Design the cover for the front window of a robot's cast base. The window gives access to cable supports inside, and must be shut against bag dust in service.

Heights are from the base's underside, widths from its centre line. The window is 220 wide and 116 high with 16 mm corners, its middle 111 up. Six M6 tapped holes surround it: at 42 and 180 up, on the centre line and 121 to each side. The cast face round it is flat for 144 to each side and up to 216. Below 28 the base's foot juts out in front of the face.

The cover carries no load beyond a boot or a dropped tool. Fitters take it off for service. We build 300 a year.

A flat plate does this job, so it is laser cut from S235 with no bends. It measures 264 × 160 mm and laps the window by 22 mm all round. The screw holes then lie midway in that lap, 11 mm from the window and 11 mm from the plate's edge.

The lower edge comes at 31 mm, 3 mm above the foot that juts out, and the upper edge at 191 mm, well inside the flat face. At 3.04 mm the plate is stiff enough to span 116 mm under a boot. Six 6.6 mm holes clear the M6 screws and take up the difference between a cut plate and holes tapped in a casting. Corners are rounded to 8 mm, the edges are tumbled for the fitter's hands, and the plate is painted.

The part in build123d (millimetres):

```python
"""Base cover."""

import math
from build123d import *

T3 = 3.04
CLEARANCE = {3: 3.4, 4: 4.5, 5: 5.5, 6: 6.6, 8: 9, 10: 11, 12: 13.5, 16: 17.5, 20: 22}
FRONT_WINDOW = (220, 116, 111)
COVER_LAP = 22


def rounded(points):
    """Lines through the points (x, y), with an arc at each corner that has a radius (x, y, r)."""
    spots, edges, corners = [Vector(*p[:2]) for p in points], [], []
    for k, (p, spot) in enumerate(zip(points, spots)):
        if len(p) < 3 or not p[2]:
            corners.append([spot])
            continue
        back, on = (spots[k - 1] - spot).normalized(), (spots[(k + 1) % len(spots)] - spot).normalized()
        half = math.acos(back.dot(on)) / 2
        leg, rise = p[2] / math.tan(half), p[2] / math.sin(half) - p[2]
        corners.append([spot + back * leg, spot + (back + on).normalized() * rise, spot + on * leg])
    for k, corner in enumerate(corners):
        if len(corner) == 3:
            edges.append(Edge.make_three_point_arc(*corner))
        following = corners[(k + 1) % len(corners)][0]
        if following != corner[-1]:
            edges.append(Edge.make_line(corner[-1], following))
    return Wire(edges)


def outline(points):
    face = Face(rounded(points))
    return face if face.normal_at().Z > 0 else -face


def disc(d, at=(0, 0)):
    return Face(Wire.make_circle(d / 2)).moved(Location(at))


def oblong(wide, high, radius, at=(0, 0)):
    return outline([(at[0] + i * wide / 2, at[1] + k * high / 2, radius) for i, k in ((-1, -1), (1, -1), (1, 1), (-1, 1))])


def layer(face, z0, z1, taper=0, mode=Mode.ADD):
    """Extrudes an outline in x and y from z0 to z1."""
    return extrude(Plane.XY.offset(z0) * face, amount=abs(z1 - z0), dir=(0, 0, z1 - z0), taper=taper, mode=mode)


def drill(*patterns):
    for holes in patterns:
        holes.cut()


def plate_piece(face, thick, *patterns):
    with BuildPart() as piece:
        layer(face, 0, thick)
        drill(*patterns)
    return piece.part


def cover_screws(window):
    wide, high, z = window
    return [(i * (wide + COVER_LAP) / 2, z + k * (high + COVER_LAP) / 2) for i in (-1, 0, 1) for k in (-1, 1)]


def cover_face(window):
    wide, high, z = window
    return oblong(wide + 2 * COVER_LAP, high + 2 * COVER_LAP, 8, (0, z)) - [disc(CLEARANCE[6], p) for p in cover_screws(window)]


result = plate_piece(cover_face(FRONT_WINDOW), T3)
```
